A ball bearing, 50 × 65 × 7 mm, sits in an open seat in the side of a robot's fork. Something has to keep its outer ring in. The robot's wrist turns in this bearing at up to 410 °/s, and pushes it outward with at most 250 N.

All sizes are about the bearing's axis. The seat is 65 mm across and opens in a flat aluminium face with six M3 threads, 8 mm deep, on a 71 mm circle, the first at 30°. The outer ring slides in the seat and stands 0.5 mm off its floor; pushed inward, it leans through the balls on the inner ring, which sits against a shoulder. A shim ring lies on the outer ring. The fitter picks it so that the stack stands 0.02 to 0.07 mm proud of the face, and your part must press it down. The inner ring and everything within 56 mm diameter turn, and may not be touched.

A cover leaves a round pocket 81 mm wide and 3 mm high, with more height over the screws. Clean and lightly greased. One per robot, 300 a year.

A flat ring does the job, laser cut from 2 mm S235 steel and zinc plated.

Its bore is 61 mm, so it covers 2 mm of the outer ring all round and stays 2.5 mm clear of the turning parts. Its outside is 79 mm, which leaves 4 mm of width beyond the screw circle and 1 mm to the cover's pocket. Six 3.4 mm holes on the 71 mm circle match the threads.

The thrust acts near a 63 mm circle, 4 mm inside the screws. It lifts the ring between them, and each of the six spans, 37 mm long, takes 250/6 = 42 N. As a beam held at both ends, a span bends with 42×37/12 = 130 N mm at a screw, where the hole leaves 5.6 mm of the ring's 9 mm width. That makes 130×6/(5.6×2²) = 35 MPa, and S235 yields at 235 MPa. So 2 mm is ample for the thrust, and still lets the screws pull the ring down on the slightly proud shim. That nip takes the end play out of the bearing. Tumbling removes the burrs that would otherwise hold the ring off the shim.

The part in CadQuery (millimetres):

```python
"""Bearing retainer."""

import cadquery as cq

CLEAR = {3: 3.4, 4: 4.5, 5: 5.5, 6: 6.6, 8: 9, 10: 11}
SHEET = 2  # the ring's thickness
RING_BEARING = (50, 65, 7)
SLEEVE_FLANGE = (78, 50, 56)
SLEEVE_CIRCLE = 71
SLEEVE_SCREWS = 6


def disc_plate(outer, inner, circle, count, start, m, thickness):
    return (
        cq.Workplane("XY")
        .circle(outer / 2)
        .circle(inner / 2)
        .polarArray(circle / 2, start, 360, count)
        .circle(CLEAR[m] / 2)
        .extrude(thickness)
    )


RETAINER = (SLEEVE_FLANGE[0] + 1, RING_BEARING[1] - 4, SLEEVE_CIRCLE, SLEEVE_SCREWS, 30, 3)
thickness = SHEET

result = disc_plate(*RETAINER, thickness)
```
